In the van, each folded arm of our drone has to be held by the arm next to it. Please design the swivelling holder.

It turns on a vertical M4 bolt between two ears 41 mm apart; the bolt is screwed into the lower ear. The arm to be held is a level tube of 40 mm, its axis 64 mm from the bolt and midway between the ears. A box lies 27.5 mm above that axis, and a clamp on the tube begins 10.7 mm to one side of your middle plane.

In flight the holder lies beside its own arm, where a collar comes within 9.7 mm of your middle plane. It must stay where it is put, though nobody locks it.

One hand presses the tube in and pulls it out. A jolt of 1 g pulls with about 19 N. Expect rain, and -10 to +40 °C. We need 1,800 a year.

A snap fit suits one-handed use, so the holder needs springy jaws that damp does not soften. I mould it in acetal.

The mouth is 34 mm for a 40 mm tube, so each jaw gives 3 mm. With jaws 4.2 mm thick I estimate 80 N to spring one, and about 60 N to pull the arm out, against 19 N in a 1 g jolt. Both are to be tested.

The piece is 12 mm thick. That leaves 3.7 mm to the collar and 4.7 mm to the clamp on the tube. The ring's top is 24.2 mm above the tube's axis, 3.3 mm under the box.

The barrel is 40.8 mm high and stands on the lower ear. A seat in its top takes a 3 mm rubber washer, which the upper ear squeezes to 2.3 mm; its friction holds the clip in place.

Pockets from both sides leave 2.5 mm ribs and a 2.5 mm web, so the body cools evenly.

The model, in build123d:

```python
"""Arm clip. The fork that holds the neighbour's folded arm. Its pin runs along y."""

import math
from build123d import *

TUBE_D = 40
DRAFT = 1  # degrees, on mouldings
EAR_H = 50
EAR_T = 4.5
CLIP_T = 12
CLIP_REACH = 64
CLIP_HOLE = 4.2
CLIP_SEAT = (9.4, 2.3)  # the washer's seat, which leaves it room to bulge, and the height to which the upper ear squeezes it
CLIP_JAW_T, CLIP_MOUTH, CLIP_TIP, CLIP_TIP_Z, CLIP_RIB = 4.2, 34, 21, (19.8, 22.2), 2.5
CLIP_WAIST, CLIP_CELL = (17.5, 16, 46), (22.5, 8.1)  # the body's half height, and where that starts and ends; pitch of its lattice
UP = (Align.CENTER, Align.CENTER, Align.MIN)
SIDES = (-1, 1)


def outline(points, plane=Plane.XY, corner=0):
    """A closed outline on that plane."""
    with BuildSketch(plane) as shape:
        with BuildLine():
            Polyline(*points, close=True)
        make_face()
        if corner:
            fillet(shape.vertices(), corner)
    return shape.sketch


ear, inner, (waist, start, end) = EAR_H / 2 - EAR_T, TUBE_D / 2, CLIP_WAIST
half, outer, mouth, tip = ear - 0.2, inner + CLIP_JAW_T, CLIP_MOUTH / 2, CLIP_REACH + CLIP_TIP
barb, (along, across) = CLIP_REACH + math.sqrt(inner**2 - mouth**2), CLIP_CELL
throat, first = (barb, mouth + CLIP_JAW_T), CLIP_T / 2 - 0.8
with BuildPart() as clip:
    with BuildSketch():
        with BuildLine():
            Polyline((barb, mouth), *[(tip, z) for z in CLIP_TIP_Z], throat)
            ThreePointArc(throat, (CLIP_REACH, outer), (end, waist))
            Polyline((end, waist), (start, waist), (CLIP_T / 2, half), (0, half), (0, 0))
            mirror(about=Plane.XZ)
            ThreePointArc((barb, mouth), (CLIP_REACH - inner, 0), (barb, -mouth))
        make_face()
    extrude(amount=CLIP_T / 2, both=True, taper=DRAFT)
    with Locations(Plane.XZ.offset(-half)):
        Cylinder(CLIP_T / 2, half + ear, align=UP)  # the barrel stands on the lower ear
    with BuildPart(mode=Mode.SUBTRACT):
        with BuildSketch(Plane.XY.offset(CLIP_RIB / 2)) as lattice:  # pockets: four rows of two, up to the jaws' ring
            with Locations((first + along - CLIP_RIB / 2, 0)), GridLocations(along, across, 2, 4):
                Rectangle(along - CLIP_RIB, across - CLIP_RIB)
            for side in SIDES:  # the outer rows widen toward the barrel, as the body does
                add(outline([(x, side * y) for x, y in ((first, 1.5 * across), (start, 2 * across - CLIP_RIB / 2), (first, half - CLIP_RIB))][::side]))
            with Locations((CLIP_REACH, 0)):
                Circle(outer - 1, mode=Mode.SUBTRACT)
            fillet(lattice.vertices(), 1)
        extrude(amount=CLIP_T / 2, dir=(0, 0, 1), taper=-DRAFT)
        mirror(about=Plane.XY)
    with Locations(Plane((0, ear, 0), z_dir=(0, 1, 0))):
        CounterBoreHole(CLIP_HOLE / 2, CLIP_SEAT[0] / 2, CLIP_SEAT[1])

result = clip.part
```
